A laser welding head hangs beside a robot's tool flange, and one piece has to carry it there and keep its position when the head is taken off and refitted. From the centre of the flange's downward face, the Ø50 flange gives a Ø25 H7 recess 5 mm deep, four M6 threads on Ø40 and, midway between two of them, a Ø6 dowel hole 20 mm toward the head; the head's upright mounting plate has its rear face 47 mm out, with M6 screw holes 33 mm to either side and 25 mm down, and above them, 10 mm down, a Ø4 dowel hole on one side and a slot for a Ø4 dowel on the other. The head's mass acts about 110 mm out and 50 mm to one side, and pulls with 180 N in an emergency stop, in a shop with welding spatter, on each of 200 robots a year.

The piece links a horizontal face to an upright one. A bent plate wouldn't hold the two faces square enough for the optics, so it is milled from solid 6061 and anodised, with one outline cut from above and the foot's holes from the front.

A spigot 4 mm high centres it in the flange, and a dowel clocks it. The body is 52 mm wide, just over the flange, and 42 mm high. The foot widens to 84 mm to take the screws at ±33 mm, and is 14 mm thick and tapped right through. These holes run out into the fillets beside the body, where the metal is up to 15.3 mm thick, so they are drilled and tapped 16 mm deep: a cut of 14.2 mm, enough for the plain foot, would leave up to 1.1 mm over part of each mouth.

In a stop the head tilts the foot with 180 × 0.063 ≈ 11 N m about its lower edge. The screws lie 17 mm above that edge, so the pair takes about 670 N, which is little for M6. Hanging to one side, the head also twists the joint with 180 × 0.05 = 9 N m. With its share of the pull, a screw then sees up to 90 + 9 / 0.066 ≈ 230 N across its axis, and the friction under a tightened M6 holds about 1 kN. The solid body is heavier than strength asks, at about 0.45 kg. That saves pocketing and keeps it stiff. Two dowels pressed into the foot bring the head back to its place.

The model, in OpenSCAD:

```openscad
// Head bracket.

$fn = 96;

FIT = 0.04;  // off a pilot's or shaft's diameter
LEAD_IN = 0.5;
POINT = 0.3;  // a drill's cone, in diameters
CLEARANCE = 6.6;  // M6

FLANGE_RECESS = 25;
SPIGOT_H = 4;
DOWEL_D = 6;
DOWEL_AT = [0, 20];
TOOL_BOLTS_CIRCLE = 40;
TOOL_BOLTS_GRIP = 42;
BRACKET_R = 26;
BRACKET_FOOT = 84;
BRACKET_FOOT_T = 14;
BRACKET_FILLET = 8.5;
ADAPTER_Y = -47;
ADAPTER_BOLTS = [[-33, -25], [33, -25]];  // x, z
ADAPTER_BOLTS_D = 6;
ADAPTER_PINS = [[-33, -10], [33, -10]];  // x, z
ADAPTER_PINS_D = 4;
ADAPTER_PINS_LENGTH = 10;

eps = 0.01;

module bracket_plan() {
    offset(r = -BRACKET_FILLET) offset(delta = BRACKET_FILLET) union() {
        circle(BRACKET_R);
        translate([-BRACKET_R, ADAPTER_Y]) square([2 * BRACKET_R, -ADAPTER_Y]);
        translate([-BRACKET_FOOT / 2, ADAPTER_Y]) square([BRACKET_FOOT, BRACKET_FOOT_T]);
    }
}

module spigot() {
    r = (FLANGE_RECESS - FIT) / 2;
    rotate_extrude()
        polygon([
            [0, -1], [r, -1], [r, SPIGOT_H - LEAD_IN],
            [r - LEAD_IN, SPIGOT_H], [0, SPIGOT_H]
        ]);
}

// A blind hole down from z = 0, with the drill's cone below its depth.
module reamed(d, depth) {
    rotate_extrude()
        polygon([[0, eps], [d / 2, eps], [d / 2, -depth], [0, -depth - d * POINT]]);
}

// Places holes in the adapter's face, going in along +Y.
module on_adapter_face(points) {
    for (p = points)
        translate([p[0], ADAPTER_Y, p[1]]) rotate([90, 0, 0]) children();
}

difference() {
    union() {
        translate([0, 0, -TOOL_BOLTS_GRIP])
            linear_extrude(TOOL_BOLTS_GRIP) bracket_plan();
        spigot();
    }

    for (a = [45 : 90 : 315])
        rotate([0, 0, a])
            translate([TOOL_BOLTS_CIRCLE / 2, 0, -TOOL_BOLTS_GRIP - eps])
                cylinder(d = CLEARANCE, h = TOOL_BOLTS_GRIP + 2 * eps);

    translate([DOWEL_AT[0], -DOWEL_AT[1], 0]) reamed(DOWEL_D, 10);

    // out through the fillets beside the body
    on_adapter_face(ADAPTER_BOLTS)
        translate([0, 0, -BRACKET_FOOT_T - 2])
            cylinder(d = ADAPTER_BOLTS_D, h = BRACKET_FOOT_T + 2 + eps);

    on_adapter_face(ADAPTER_PINS)
        reamed(ADAPTER_PINS_D, ADAPTER_PINS_LENGTH / 2 + 0.5);
}
```
